This wall closes the left of a forestry strip tiller and holds one end of its rotor, which cuts up to 250 mm deep at 386 mm radius. Positions are in mm from the rotor's axis. The bearing unit has a 105 spigot and four M14 on a 132 circle, carries 1.4 kN of cutting force, and its seat must let a 104 flange through. A square cross beam's back lies 425 ahead, 95 to 175 up; the rear wall is 690 behind. M12 screws hold tie rods at 55 ahead, 586 up and at 713 behind, 5 down, and the gauge wheel at 275 behind, 25 down, at 400 behind, 195 up and at 368 behind, 210 up. Seed wheels at 476 behind, 182 up and 607 behind, 246 up need cleaning by hand. A strap takes M6 screws at 281 behind, 235 and 105 up. Three more M6 screws sit at 26 behind, 637 up, at 485 behind, 537 up and at 443 ahead, 456 up, and an M10 plug at 14 behind, 107 up. The lid lies 656 up and falls to 478 at the rear wall. 100 a year.

Everything mounts on one plane, so the wall is a single laser-cut plate of 6.35 mm S355, about 1,300 x 780 mm. Cutting all holes in one setting keeps bearing, rods and gauge wheel true to each other.

The 105.3 mm bore centres the bearing by its spigot and lets the 104 mm flange pass, so the rotor's stub can go in from outside. Round it, four 16.8 mm holes seat the pilots of M14 weld nuts; the bearing then comes off from outside.

At full depth the ground lies 136 mm below the axis. The lower edge ends at 125, which leaves 11 mm. The front edge butts against the cross beam for a weld, and the top edge follows the lid.

A 110 x 155 mm window opens the way to both seed wheels, with three M6 threads round it for a cover. Rods and gauge wheel get 13.5 mm holes. The strap and the three single screws get M6 threads, the plug an M10 thread.

The model, in CadQuery:

```python
"""Left tiller side.

x points forward, y up, and z inward from the wall's outer face. The rotor's axis, from which the brief measures, is at (-1625, 210).
"""

import math
import cadquery as cq


def polar(r, angle, centre=(0, 0)):
    return centre[0] + r * math.cos(math.radians(angle)), centre[1] + r * math.sin(math.radians(angle))


def bolt_circle(d, count, start=0, centre=(0, 0)):
    return [polar(d / 2, start + 360 * k / count, centre) for k in range(count)]


T6 = 6.35
CLEAR = {3: 3.4, 5: 5.5, 6: 7, 8: 9, 10: 11, 12: 13.5, 16: 17.5}
NUT_HOLE = {5: 6.4, 6: 8.7, 8: 10.5, 10: 12.5, 12: 14.8, 14: 16.8, 16: 18.8}  # for the shank of a clinch nut, from M8 for the pilot of a weld nut
FLANGE_SPIGOT_D = 105
TILLER_BACK = -2315
TILLER_TOP = 866
ROTOR = (-1625, 210)
LID_LINE = [(-1700, TILLER_TOP), (-2020, TILLER_TOP, 1120), (TILLER_BACK, 688)]
TILLER_SIDE = [(TILLER_BACK, 688, 0), LID_LINE[1], (-1560, TILLER_TOP), (-1530, 842), (-1400, 852, 500), (-1150, 828, 150), (-1088, 768),
    (-1087, 690), (-1058, 672, 4), (-1200, 625, 90), (-1200, 215), (-1398, 85), (-1650, 85, 200), (-1860, 112), (-2362, 175), (-2362, 235),
    (TILLER_BACK, 255)]
SIDE_SCREWS, SIDE_PLUG = [(-1651, 847), (-2110, 747), (-1182, 666)], (-1639, 317)
TIE_AT, STOP_ROD = (-1570, 796), (-2338, 205)
ROTOR_SCREWS = bolt_circle(132, 4, 45, ROTOR)
SIDE_COVER_SCREWS = [(-2254, 485), (-2254, 290), (-2100, 485)]
STRAP_SCREWS = [(-1906, 445), (-1906, 315)]
GAUGE_PIVOT = (-1900, 185)
GAUGE_CLAMP = (-2025, 405)
GAUGE_REACH, GAUGE_ANGLE = math.dist(GAUGE_PIVOT,
    GAUGE_CLAMP), math.degrees(math.atan2(GAUGE_CLAMP[1] - GAUGE_PIVOT[1], GAUGE_CLAMP[0] - GAUGE_PIVOT[0]))
GAUGE_HOLES = [GAUGE_PIVOT, GAUGE_CLAMP, polar(GAUGE_REACH, GAUGE_ANGLE - 8, GAUGE_PIVOT)]  # the last takes the clamp screw for the deepest cuts


def outline(points, r=0):
    """A closed wire through corners (u, v), each rounded by r or by its own third number."""
    corners = [cq.Vector(p[0], p[1]) for p in points]
    radii = [p[2] if len(p) > 2 else r for p in points]
    path = cq.Workplane("XY")
    for k, (b, radius) in enumerate(zip(corners, radii)):
        u = (corners[k - 1] - b).normalized()
        v = (corners[(k + 1) % len(corners)] - b).normalized()
        half = u.getAngle(v) / 2
        start = b + u * (radius / math.tan(half))
        path = path.lineTo(start.x, start.y) if k else path.moveTo(start.x, start.y)
        if radius:
            middle = b + (u + v).normalized() * (radius / math.sin(half) - radius)
            end = b + v * (radius / math.tan(half))
            path = path.threePointArc((middle.x, middle.y), (end.x, end.y))
    return path.close()


def frame(u0, u1, v0, v1, r=0):
    return outline([(u0, v0), (u1, v0), (u1, v1), (u0, v1)], r)


result = (
    outline(TILLER_SIDE, 12)
    .extrude(T6)
    .faces(">Z")
    .workplane(origin=(0, 0, 0))
    .pushPoints(STRAP_SCREWS)
    .hole(6)
    .pushPoints([SIDE_PLUG])
    .hole(10)
    .pushPoints([ROTOR])
    .hole(FLANGE_SPIGOT_D + 0.3)
    .pushPoints(ROTOR_SCREWS)
    .hole(NUT_HOLE[14])
    .pushPoints([TIE_AT, STOP_ROD, *GAUGE_HOLES])
    .hole(CLEAR[12])
    .pushPoints(SIDE_COVER_SCREWS + SIDE_SCREWS)
    .hole(6)
    .cut(frame(-2230, -2120, 300, 455, 20).extrude(T6))  # hand hole to the seed wheels
)
```
